Design the sliding bolt that locks a turning glass frame by hand. It runs in a barrel screwed into a 15 mm plate. The datum is that plate's outer face; outward is positive.

The barrel has a 20.1 mm bore from −15 to 42 mm, then an end wall to 47 mm with a 10.2 mm hole. A spring of 16 mm outside and 13.2 mm inside diameter fills the space from 9 to 42 mm and drives the bolt in. The bolt enters 21 mm holes in a second plate beyond the first. In one position that plate is 12 mm thick with a gap of 4 mm, in the other 10 mm thick with a gap of 0.5 mm. Pulled out by 14 mm, the bolt must be clear and stop there. A knob with an M8 thread 15 mm deep rests on the barrel's end.

Side force is up to 5.2 kN, outdoors. Each machine has two, so 400 a year.

The bolt works in shear and bending across the gap between the plates. The wider gap governs: 5.2 kN acting about 8.5 mm beyond the first plate gives 44 Nm, or 57 MPa on a 19.96 mm diameter. Shear adds 17 MPa. Heat-treated 42CrMo4 is chosen so that the edge of a hole does not dent it. It is turned from both ends and zinc plated.

The body runs from −28 to 9 mm. Its tip stands 13 mm beyond the first plate and so enters the 12 mm plate by 9 mm. A pull of 14 mm brings it 1 mm inside. The tip has a 1 mm chamfer to find the hole.

From 9 to 28 mm the bolt is 12 mm thick. This part centres the spring, and its end meets the barrel's end wall after 14 mm, which is the stop. A 10 mm stem passes the wall and ends at 47 mm, level with the barrel, so the knob tightens against its shoulder. The M8 thread beyond is 13 mm long, with an undercut.

The model, in FreeCAD:

```python
"""Lock plunger."""

import FreeCAD as App
import Part
from FreeCAD import Vector

PIN_PLAY = 0.04  # bolt under its nominal 20 mm, within f7; the barrel's 20.1 mm bore leaves it 0.14 mm of play
LEAD, RELIEF_L = 1, 2.5  # lead-in chamfer; undercut at the end of a thread
YOKE_T = 15
LOCK_FLOOR = 42
LOCK_L = 47
PLUNGER_D, PLUNGER_OUT, PLUNGER_L, PLUNGER_TRAVEL, PLUNGER_GUIDE, PLUNGER_STEM, KNOB_THREAD = 20, 13, 37, 14, 12, 10, (8, 1.25, 13)
SPRING_SEAT = PLUNGER_L - PLUNGER_OUT - YOKE_T

r, guide, stem, (d, pitch, length) = (PLUNGER_D - PIN_PLAY) / 2, PLUNGER_GUIDE / 2, PLUNGER_STEM / 2, KNOB_THREAD
tip, stop, relief, end = SPRING_SEAT - PLUNGER_L, LOCK_FLOOR - PLUNGER_TRAVEL, d / 2 - 0.72 * pitch, LOCK_L + length
points = [(0, tip), (r - LEAD, tip), (r, tip + LEAD), (r, SPRING_SEAT), (guide, SPRING_SEAT), (guide, stop), (stem, stop), (stem, LOCK_L),
          (relief, LOCK_L), (relief, LOCK_L + RELIEF_L), (d / 2, LOCK_L + RELIEF_L), (d / 2, end - LEAD), (d / 2 - LEAD, end), (0, end)]
profile = Part.Face(Part.makePolygon([Vector(x, 0, z) for x, z in points + points[:1]]))
plunger = profile.revolve(Vector(0, 0, 0), Vector(0, 0, 1), 360)

result = plunger
Part.show(result)
```
